Where a sealing strip leaves the carriage of a positioning stage, this part covers it and presses it back onto the deck through a 1.5 mm felt stuck beneath. Heights are from the deck, sideways positions from the middle of the carriage pad, which is 34.5 mm wide. The strip, 17 wide and centred 1.25 mm to one side, leaves the pad's end face 3.7 mm up and lands 18.7 mm out. On the same side runs a fixed cover of 20.2 mm radius, its centre 30.25 mm away and 13.3 below the deck. M3 threads, 4.75 deep, open in the end face at ±14.25 mm, 4.7 up. From 8 mm up the face is stepped back 1.75 mm, and the payload face is at 10.3 mm, which nothing may pass. Either hand must fit; 3,200 a year.

At 3,200 a year I mould this hood in PA6 and have it pulled lengthwise, so that tunnel and screw holes need no slides.

It is 21 mm long, enough to cover the strip's landing. The underside rises from 1.15 to 1.35 mm above the deck, so the 1.5 mm felt is squeezed and wipes. The tunnel is 22.2 mm wide and 6 mm high at the carriage and slopes down with the strip. It is symmetrical and wide enough for the strip's offset to either side, so one mould makes both hands.

A ramped recess in the top follows the tunnel's roof and keeps the wall along the slope near 2 mm. The solid flanks hold the screw holes, tapered from 3.7 to 3.3 mm; 4 mm of each M3 × 25 screw enters the carriage.

A lip reaches 1.65 mm back over the step and hides the joint. The top is 0.15 mm below the payload face, and 2 mm bevels underneath clear the cover.

The model, in build123d:

```python
"""Carriage cap. Seats on a pad's end at x = 0 and lays the strip down again; drafted along x.

z = 0 is the cap's underside at the carriage, 1.15 above the deck. NOSE_Z, NOSE_SCREW_Z and
PAD_STEP_Z are heights from the stage's mounting face, which lies 37 below the deck.
"""

from build123d import *

WIDTH, HEIGHT = 95, 47.3
CARRIAGE_L, PAD_L, PAD_STEP_Z = 128.5, 125, 45
PAD_Y = 13
PAD_W = WIDTH / 2 - PAD_Y
NOSE_L, NOSE_Z = 21, 38.15
NOSE_BACK_H, NOSE_FRONT_H, NOSE_DRAFT, NOSE_R, NOSE_BEVEL = 9, 8.4, 0.2, 0.9, 2
NOSE_EDGE_R = 0.6
NOSE_SCREW_Y = 14.25
NOSE_SCREW_Z = 41.7
NOSE_HOLE_D = (3.7, 3.3)  # back and front of the cored holes
SCOOP = [(6, 20.8, 7.1), (16, 21.2, 2.9), (NOSE_L + 1, 21.4, 2.8)]  # ramped recess: x, width, floor
CHANNEL = [(0, 22.2, 6), (4, 21.7, 5.8), (17.5, 20.1, 0.3)]  # room for the strip: x, width, roof
UP = (Align.CENTER, Align.CENTER, Align.MIN)


def symmetric(half):
    """A face from its right half: corners (across, up, radius), listed from the bottom upward."""
    corners = half + [(-u, v, r) for u, v, r in reversed(half)]
    with BuildSketch() as face:
        Polygon(*[c[:2] for c in corners], align=None)
        for radius in sorted({c[2] for c in corners} - {0}):
            fillet(near(face, [c[:2] for c in corners if c[2] == radius]), radius)
    return face.sketch


def near(sketch, points):
    return [sketch.vertices().sort_by_distance((*p, 0))[0] for p in points]


def on_end(x, way, points):
    """Places on an end face at x that looks along way, for points (y, z)."""
    return [Location((x, y, z), (0, 90 * way, 0)) for y, z in points]


def trough(rows, far, radius):
    """A cutter along x through rows (x, width, z), which reaches from z to far."""
    with BuildPart() as cutter:
        for x, width, z in rows:
            with BuildSketch(Plane.YZ.offset(x)):
                with Locations((0, (z + far) / 2)):
                    RectangleRounded(width, abs(far - z), radius)
        loft(ruled=True)
    return cutter.part


NOSE_LIP_L, NOSE_LIP_Z = (CARRIAGE_L - PAD_L) / 2 - 0.1, PAD_STEP_Z - NOSE_Z + 0.1


def nose_section(inset, top):
    side = PAD_W / 2 - inset
    return symmetric([(side - NOSE_BEVEL, inset, NOSE_R), (side, inset + NOSE_BEVEL, NOSE_R), (side, top, NOSE_R)])


def nose_holes():
    with BuildPart() as pins:
        with Locations(on_end(0, 1, [(y, NOSE_SCREW_Z - NOSE_Z) for y in (-NOSE_SCREW_Y, NOSE_SCREW_Y)])):
            Cone(NOSE_HOLE_D[0] / 2, NOSE_HOLE_D[1] / 2, NOSE_L, align=UP)
    return pins.part


with BuildPart() as cap:
    loft([Plane.YZ * nose_section(0, NOSE_BACK_H), Plane.YZ.offset(NOSE_L) * nose_section(NOSE_DRAFT, NOSE_FRONT_H)], ruled=True)
    with BuildSketch(Plane.YZ):  # lip over the pad's step
        add(nose_section(0, NOSE_BACK_H))
        with Locations((0, NOSE_LIP_Z)):
            Rectangle(WIDTH, HEIGHT, align=(Align.CENTER, Align.MAX), mode=Mode.SUBTRACT)
    extrude(amount=NOSE_LIP_L, dir=(-1, 0, 0))
    add(trough(SCOOP, 2 * NOSE_BACK_H, NOSE_R), mode=Mode.SUBTRACT)
    fillet([e for e in cap.edges(Select.NEW) if e.center().X < NOSE_L - 0.01], NOSE_EDGE_R)
    fillet(cap.faces().sort_by(Axis.X)[-1].edges(), NOSE_EDGE_R - 0.1)
    add(trough(CHANNEL, -NOSE_BACK_H, NOSE_R), mode=Mode.SUBTRACT)
    add(nose_holes(), mode=Mode.SUBTRACT)

result = cap.part
```
